Middle section of a servo case, 40 x 20 mm outside, 17 mm high. Datum: output axis, upper seam z = 0; the case spans x = -30 to 10.
- Motor below, x = -20: 16 mm can, face at z = -2.5, 4 mm boss, two M1.6 at y = ±5. Its 3.6 mm pinion reaches z = 1.5.
- Wheel, 15.5 mm, at x = -11, z = 0.25 to 1.25, meshes with that pinion.
- Gear pins, 2 mm: one at x = -11 in a 5.8 x 1.7 mm bush flush with z = 0; one at x = -20 starting at z = 2.6, inside a rotating cup of 6.5 mm bore, roof at z = 5.1.
- Output bearing 6 x 10 x 3, underside at z = 2.9; 213 N radial, mostly across the case. The 17.5 mm output gear turns on its outer ring, underside at z = 3.2.
- Potentiometer below: face at z = -1.5 with a 5 mm boss 1 mm high, 3 mm shaft through, two M2 at y = ±6.4 in ears whose upper side is at z = -6.5.
- Covers: walls 1.0 mm above, 1.2 mm below; M2 screws at x = 7.7 and -27.7, y = ±7.3.
- Circuit board's top at z = -21.1.
- Lead leaves at x = 10 through a rubber grommet, in a 6 x 2.8 mm opening centred on the lower seam, z = -17.
- Mould opens straight. Dry rooms. 50,000 a year.

Everything hangs from or stands on one deck, so I mould it in one piece with the walls, in PA6-GF30. The deck is 1.5 mm thick and the walls 1.2 mm.

The rear pin has to stand above a spinning pinion. A 6 mm tower bridges it, inside the cup with 0.25 mm all round, and holds 2.4 mm of the pin. Its 4.02 mm bore also centres the motor's boss. The window for the wheel is cut from below through the deck, so the core forms it and no side action is needed.

The bearing sits on a 5.98 mm spigot above a 6.8 mm shoulder. At 213 N the shoulder's root sees roughly 213 × 4.4 / 29 = 32 MPa, taken without its flat. A flat on the shoulder clears the wheel by 0.2 mm, and a brace across the deck stiffens it.

Lips locate the top cover. Four ribs run down to the board, so they locate the bottom cover across the case and hold the board too; short ribs at the ends locate it lengthwise.

CAD program (build123d, mm):

```python
"""Middle case. The upper seam, z = 0 in the brief, is at z = 27.5 here; x and y are the same."""

import math
from collections import namedtuple
from build123d import *

CASE_L = 40
CASE_W = 20
CASE_X = -10                          # middle of the case; the output is 10 from the near end
LOW_SEAM, TOP_SEAM = 10.5, 27.5
CORNER_R = 1.5
DRAFT, PIN_DRAFT = 0.5, 0.55
WALL, COVER_WALL = 1.2, 1.0           # the top cover is thinner beside the gears
PLATE = 1.5                           # the deck
SKIN = 0.8                            # under blind holes
FIT = 0.05                            # a side, between mouldings
LEAD_IN = 0.3
INSIDE_R = 0.3                        # inside corners of the mouldings
CASE_SCREW_DX, CASE_SCREW_DY = 17.7, 7.3
CASE_SCREWS = [(CASE_X + i * CASE_SCREW_DX, j * CASE_SCREW_DY) for i in (1, -1) for j in (1, -1)]
COLUMN_R, BOSS_R = 1.9, 1.8           # round the case screws and the tapping screws
M2_PILOT = 1.6
PILOT_MOUTH = 0.2
PILOT_DEPTH = 4.6
CASE_HOLE = 2.1                       # at the narrow end of its draft
LIP_T, LIP_H, LIP_L, LIP_PITCH = 0.85, 1.4, 5, 25       # locate the top cover
RIB_W, RIB_T = 1.2, 1.1               # locate the bottom cover across the case and hold the board
END_LIP_Y, END_LIP_H = 4.3, 2         # ribs on the end walls locate it lengthwise
SADDLE_W, SADDLE_T = 2.4, 1           # beside the motor
Bearing = namedtuple("Bearing", "bore d width split")
MR106 = Bearing(6, 10, 3, 7.4)
SLIP = 0.02
NYLON_PRESS = 0.04
LOW_BEARING_Z = 30.4
SHOULDER_D = 6.8
BRACE_L, BRACE_W, BRACE_H = 17.2, 1.4, 2.7              # across the deck, against the output gear's tooth force
Gear = namedtuple("Gear", "module teeth shift topped", defaults=[0])
WHEEL_1 = Gear(0.3, 52, -1.15)
MID_X, MOTOR_X = -11, -20
PIN_D = 2
TOWER_D, TOWER_TOP, TOWER_ROOM_TOP = 6, 32.5, 29.3
WINDOW_X, WINDOW_D = 1.1, 6.8         # lets wheel 1 into the tower
BUSH_D = 5.8
BUSH_L = 1.7
BUSH_BOSS_D = 8.4
REAR_PIN_Z = TOWER_ROOM_TOP + SKIN
MID_PIN_Z = TOP_SEAM - BUSH_L
GEAR_CLEAR = 0.2
MOTOR_D = 16
MOTOR_Z = 25
MOTOR_BOSS_D = 4
TOWER_BORE = MOTOR_BOSS_D + SLIP      # wraps two thirds of the boss and centres it within 0.02
MOTOR_SCREW_Y = 5
MOTOR_SCREW_CLEAR = 1.8
MOTOR_SEAT_D, MOTOR_SEAT_H = 3.2, 0.3
MOTOR_PAD_D = 13.6
POT_H = 6
POT_EAR_T = 1
POT_BOSS_D, POT_BOSS_H = 5, 1
POT_SHAFT_D = 3
POT_SCREW_Y, POT_PILOT_DEPTH = 6.4, 5.6
DECK_Z = TOP_SEAM - PLATE
POT_Z = DECK_Z - POT_H
BOARD_Z = PILOT_DEPTH + SKIN
BOARD_T = 1
BOARD_RIBS = [(x, j) for x in (-8.5, 4) for j in (1, -1)]
NOTCH_W = 6
NOTCH_H = 2.8
ON_BASE = (Align.CENTER, Align.CENTER, Align.MIN)
UNDER = (Align.CENTER, Align.CENTER, Align.MAX)


def level(z):
    return Plane.XY.offset(z)


def tip_d(gear):
    return gear.module * (gear.teeth + 2 + 2 * (gear.shift - gear.topped))


def case_outline(inset=0.0):
    with BuildSketch(mode=Mode.PRIVATE) as outline:
        with Locations((CASE_X, 0)):
            RectangleRounded(CASE_L - 2 * inset, CASE_W - 2 * inset, max(CORNER_R - inset, 1))
    return outline.sketch


def corner_squares(r):
    """The four corners of the case, from outside to r beyond each case screw."""
    reach = 8
    with BuildSketch(mode=Mode.PRIVATE) as corners:
        with Locations((CASE_X, 0)):
            with GridLocations(2 * (CASE_SCREW_DX - r) + reach, 2 * (CASE_SCREW_DY - r) + reach, 2, 2):
                RectangleRounded(reach, reach, r)
    return corners.sketch


def case_screw_holes(d):
    with BuildSketch(mode=Mode.PRIVATE) as holes:
        with Locations(*CASE_SCREWS):
            Circle(d / 2)
    return holes.sketch


def wall_bosses(points, r):
    """Screw bosses that run fully into the nearest wall."""
    with BuildSketch(mode=Mode.PRIVATE) as bosses:
        for x, y in points:
            out = Vector(0, math.copysign(r, y)) if y else Vector(-r, 0)
            with Locations(Vector(x, y) + out):
                SlotCenterToCenter(2 * r, 2 * r, rotation=90 if y else 0)
    return bosses.sketch


def mouth(d, size=LEAD_IN, way=1):
    """Cuts the lead-in of a hole of diameter d, which runs up (1) or down (-1) from each current location."""
    wide, narrow = d / 2 + size, d / 2
    Cone(*(wide, narrow)[::way], size, align=ON_BASE if way > 0 else UNDER, mode=Mode.SUBTRACT)


def lead_tips(part, z, inset):
    """Chamfers the tips at height z where they pass a wall that stands inset from the case's outside."""
    near = lambda p: min(CASE_L / 2 - abs(p.X - CASE_X), CASE_W / 2 - abs(p.Y)) < inset + LEAD_IN
    chamfer([e for e in part.edges().filter_by(GeomType.LINE) if all(abs(p.Z - z) < 0.01 and near(p) for p in (e @ 0, e @ 1))], LEAD_IN)


def round_room(room, rim_z):
    """Rounds every edge of a moulding's hollow except those of its open rim."""
    fillet([e for e in room.edges() if abs(e.center().Z - rim_z) > 0.01], INSIDE_R)


def tower_window():
    """The opening in the tower, on the side of wheel 1."""
    with BuildSketch(mode=Mode.PRIVATE) as window:
        with Locations((MOTOR_X, 0)):
            Circle(WINDOW_D / 2)
        with Locations((MOTOR_X + WINDOW_X, 0)):
            Rectangle(WINDOW_D, WINDOW_D, align=(Align.MIN, Align.CENTER), mode=Mode.INTERSECT)
    return window.sketch


depth, inner_x, inner_y = DECK_Z - LOW_SEAM, CASE_L / 2 - WALL, CASE_W / 2 - WALL
with BuildPart() as room:
    extrude(level(LOW_SEAM) * case_outline(WALL), depth, taper=DRAFT)
    extrude(level(LOW_SEAM) * corner_squares(COLUMN_R + 0.1), depth, taper=-DRAFT, mode=Mode.SUBTRACT)
    # saddle beside the motor
    saddle_z, saddle_x = LOW_SEAM + 4, MOTOR_X + MOTOR_D / 2 + 0.2 + SADDLE_T
    with BuildSketch(level(saddle_z)):
        with Locations((saddle_x, 0)):
            Rectangle(SADDLE_W, CASE_W, align=(Align.MAX, Align.CENTER))
        with Locations((MOTOR_X, 0)):
            Circle(MOTOR_D / 2 + 0.2, mode=Mode.SUBTRACT)
    extrude(amount=DECK_Z - saddle_z, taper=-DRAFT, mode=Mode.SUBTRACT)
    # motor pad and the boss of the lower bush
    with BuildSketch(level(MOTOR_Z)):
        with Locations((MOTOR_X, 0)):
            Circle(MOTOR_PAD_D / 2)
        with Locations((MID_X, 0)):
            Circle(BUSH_BOSS_D / 2)
    extrude(amount=PLATE, mode=Mode.SUBTRACT)
    pot_boss_z = POT_Z + POT_EAR_T
    extrude(level(pot_boss_z) * wall_bosses([(0, POT_SCREW_Y), (0, -POT_SCREW_Y)], BOSS_R), DECK_Z - pot_boss_z, taper=-DRAFT, mode=Mode.SUBTRACT)
    round_room(room, LOW_SEAM)
    with BuildSketch(level(LOW_SEAM)):
        with Locations(*[(x, j * inner_y) for x, j in BOARD_RIBS]):
            Rectangle(RIB_W, 2 * (RIB_T + FIT))
        # the end ribs run into the corner columns
        with Locations((CASE_X, 0)), GridLocations(2 * inner_x, 2 * END_LIP_Y + RIB_W, 2, 2):
            Rectangle(2 * (RIB_T + FIT), 2 * RIB_W)
    extrude(amount=depth, taper=-DRAFT, mode=Mode.SUBTRACT)
with BuildPart() as case:
    extrude(level(LOW_SEAM) * case_outline(), TOP_SEAM - LOW_SEAM, taper=DRAFT)
    add(room.part, mode=Mode.SUBTRACT)
    # the ribs reach on into the bottom cover, down to the board
    with BuildSketch(level(LOW_SEAM)):
        with Locations(*[(x, j * (inner_y - FIT - RIB_T / 2)) for x, j in BOARD_RIBS]):
            Rectangle(RIB_W, RIB_T)
    extrude(amount=BOARD_Z + BOARD_T - LOW_SEAM, taper=2 * DRAFT)
    lead_tips(case, BOARD_Z + BOARD_T, WALL)
    # lips inside the bottom cover's end walls; they set that cover's idler stub, the arm's second pivot, on the output's axis
    with BuildSketch(level(LOW_SEAM)):
        with Locations((CASE_X, 0)), GridLocations(2 * (inner_x - FIT) - RIB_T, 2 * END_LIP_Y, 2, 2):
            Rectangle(RIB_T, RIB_W)
    extrude(amount=-END_LIP_H, taper=2 * DRAFT)
    lead_tips(case, LOW_SEAM - END_LIP_H, WALL)
    # lips inside the top cover
    lip_inset = 2 * (COVER_WALL + FIT) + LIP_T
    with BuildSketch(level(TOP_SEAM)):
        with Locations((CASE_X, 0)):
            with GridLocations(LIP_PITCH, CASE_W - lip_inset, 2, 2):
                Rectangle(LIP_L, LIP_T)
            with GridLocations(CASE_L - lip_inset, 0, 2, 1):
                Rectangle(LIP_T, LIP_L)
    extrude(amount=LIP_H, taper=2 * DRAFT)
    lead_tips(case, TOP_SEAM + LIP_H, COVER_WALL)
    # shoulder of the lower bearing, flat toward wheel 1, and its spigot
    with BuildSketch(level(TOP_SEAM)):
        Circle(SHOULDER_D / 2)
        with Locations((MID_X + tip_d(WHEEL_1) / 2 + GEAR_CLEAR, 0)):
            Rectangle(SHOULDER_D, SHOULDER_D, align=(Align.MAX, Align.CENTER), mode=Mode.SUBTRACT)
    extrude(amount=LOW_BEARING_Z - TOP_SEAM)
    with Locations((0, 0, LOW_BEARING_Z)):
        Cylinder((MR106.bore - SLIP) / 2, MR106.width - 0.1, align=ON_BASE)
    chamfer(case.edges().group_by(Axis.Z)[-1], LEAD_IN)
    with BuildSketch(level(TOP_SEAM)):
        Rectangle(BRACE_W, BRACE_L)
    extrude(amount=BRACE_H, taper=2 * DRAFT)
    # the tower bridges the motor pinion and carries the rear pin
    with BuildSketch(level(TOP_SEAM)):
        with Locations((MOTOR_X, 0)):
            Circle(TOWER_D / 2)
    extrude(amount=TOWER_TOP - TOP_SEAM, taper=DRAFT)
    with Locations((MOTOR_X, 0, TOWER_ROOM_TOP)):
        Cylinder(TOWER_BORE / 2, TOWER_ROOM_TOP - MOTOR_Z, align=UNDER, mode=Mode.SUBTRACT)
    with Locations((MOTOR_X, 0, MOTOR_Z)):
        mouth(TOWER_BORE)
    extrude(level(MOTOR_Z) * tower_window(), TOWER_ROOM_TOP - MOTOR_Z, taper=2 * DRAFT, mode=Mode.SUBTRACT)
    for x, d, top, floor in ((MOTOR_X, PIN_D + SLIP, TOWER_TOP, REAR_PIN_Z), (MID_X, BUSH_D - NYLON_PRESS, TOP_SEAM, MID_PIN_Z)):
        with Locations((x, 0, top)):
            Cylinder(d / 2, top - floor, align=UNDER, mode=Mode.SUBTRACT)
            mouth(d, way=-1)
    with Locations((0, 0, DECK_Z)):
        Cylinder(POT_BOSS_D / 2 + FIT, POT_BOSS_H + 0.1, align=ON_BASE, mode=Mode.SUBTRACT)
        mouth(POT_BOSS_D + 2 * FIT)
        Hole(POT_SHAFT_D / 2 + 0.15)
    with Locations((0, POT_SCREW_Y, pot_boss_z), (0, -POT_SCREW_Y, pot_boss_z)):
        Cylinder(M2_PILOT / 2, POT_PILOT_DEPTH, align=ON_BASE, mode=Mode.SUBTRACT)
        mouth(M2_PILOT, PILOT_MOUTH)
    with Locations((MOTOR_X, MOTOR_SCREW_Y, TOP_SEAM), (MOTOR_X, -MOTOR_SCREW_Y, TOP_SEAM)):
        CounterBoreHole(MOTOR_SCREW_CLEAR / 2, MOTOR_SEAT_D / 2, MOTOR_SEAT_H)
    extrude(level(TOP_SEAM) * case_screw_holes(CASE_HOLE), LOW_SEAM - TOP_SEAM, taper=-PIN_DRAFT, mode=Mode.SUBTRACT)
    with Locations((CASE_X + CASE_L / 2, 0, LOW_SEAM)):
        Box(4 * WALL, NOTCH_W, NOTCH_H, mode=Mode.SUBTRACT)

result = case.part
```
